Twelve of these go on each pool cleaner, 720,000 a year, so keep the part and its fitting simple. In pairs they stop loose wear rings from wandering along a soft hose.

- Hose: 13.5 mm outside, 9.5 mm bore, carrying water at up to 2.1 bar. It whips and bends all day.
- Wear ring: 30 mm across, 9 mm wide, bore 14.8 mm in the middle and 15 at its ends. It turns and rubs against the collar, and pushes with about 5 N when it snags.

The collar is threaded on from the hose's free end and must then stay where it is put. It shouldn't touch the floor, on which the wear ring rolls. The water is chlorinated.

The simplest fixing is a tight bore. At 12.8 mm in the middle it is 0.7 mm smaller than the hose. Nothing backs the hose wall from inside, so the wall isn't pinched thinner: the whole hose is drawn in by about 5%, and its bore narrows there to about 8.5 mm. Water pressure swells the hose and tightens the grip. How well it holds 5 N is to be tested on wet hose.

The collar has to be stiff to keep that squeeze, and it rubs on a turning ring. Acetal does both.

It is 20 mm across: too big for the ring's 15 mm bore, and at least 4 mm inside the ring's rolling surface all round. The length of 10 mm spreads the grip. Outer edges are rounded by 2.4 mm so that the whipping hose doesn't catch.

The bore opens to 13 mm toward both ends, which drafts the part. Two equal mould halves meet at the middle, so it can be threaded on either way round.

Sharp mouths of 13 mm would be 0.5 mm smaller than the hose: they wouldn't start it, and they would dig into it where it bends. So both ends of the bore are rounded by 0.5 mm, which opens them to 14 mm and leaves about 9 mm of the length to grip.

The model, in build123d:

```python
"""Hose collar."""

import math
from build123d import *

COLLAR_D = 20
COLLAR_L = 10
GRIP_BORE = 12.8


def plan(corners, radii=0, z=0, inset=0):
    """A polygon with round corners at height z, its sides moved in by inset (corners counter-clockwise)."""
    points = [Vector(x, y, z) for x, y in corners]
    radii = radii if isinstance(radii, list) else [radii] * len(points)
    bends = []
    for before, here, after, radius in zip(points[-1:] + points, points, points[1:] + points[:1], radii):
        u, v = (here - before).normalized(), (after - here).normalized()
        here += Vector(-u.Y - v.Y, u.X + v.X) * (inset / (1 + u.dot(v)))
        if radius:
            radius = max(radius - math.copysign(1, u.cross(v).Z) * inset, 0.4)
            half = math.radians(u.get_angle(v)) / 2
            leg = radius * math.tan(half)
            bends.append([here - u * leg, here + (v - u).normalized() * (radius / math.cos(half) - radius), here + v * leg])
        else:
            bends.append([here])
    edges = []
    for bend, following in zip(bends, bends[1:] + bends[:1]):
        if len(bend) > 1:
            edges.append(Edge.make_three_point_arc(*bend))
        edges.append(Edge.make_line(bend[-1], following[0]))
    return Face(Wire(edges))


def turned(points, at=Location(), radii=0):
    """An outline of (radius, height) points, and the axis that it is revolved about."""
    axis = Plane(at)
    return at * Plane.XZ.location * plan(points, radii), Axis(axis.origin, axis.z_dir)


d = COLLAR_D
bore = GRIP_BORE
length = COLLAR_L
edge = 2.4
mouth = 0.5  # rounds the bore's ends, which start the hose and mustn't dig into it

r, z = d / 2, length / 2
with BuildPart() as ring:
    revolve(*turned([(bore / 2, 0), (bore / 2 + 0.1, -z), (r - 0.3, -z), (r, 0), (r - 0.3, z), (bore / 2 + 0.1, z)], radii=[0, mouth, edge, 0, edge, mouth]))

result = ring.part
```
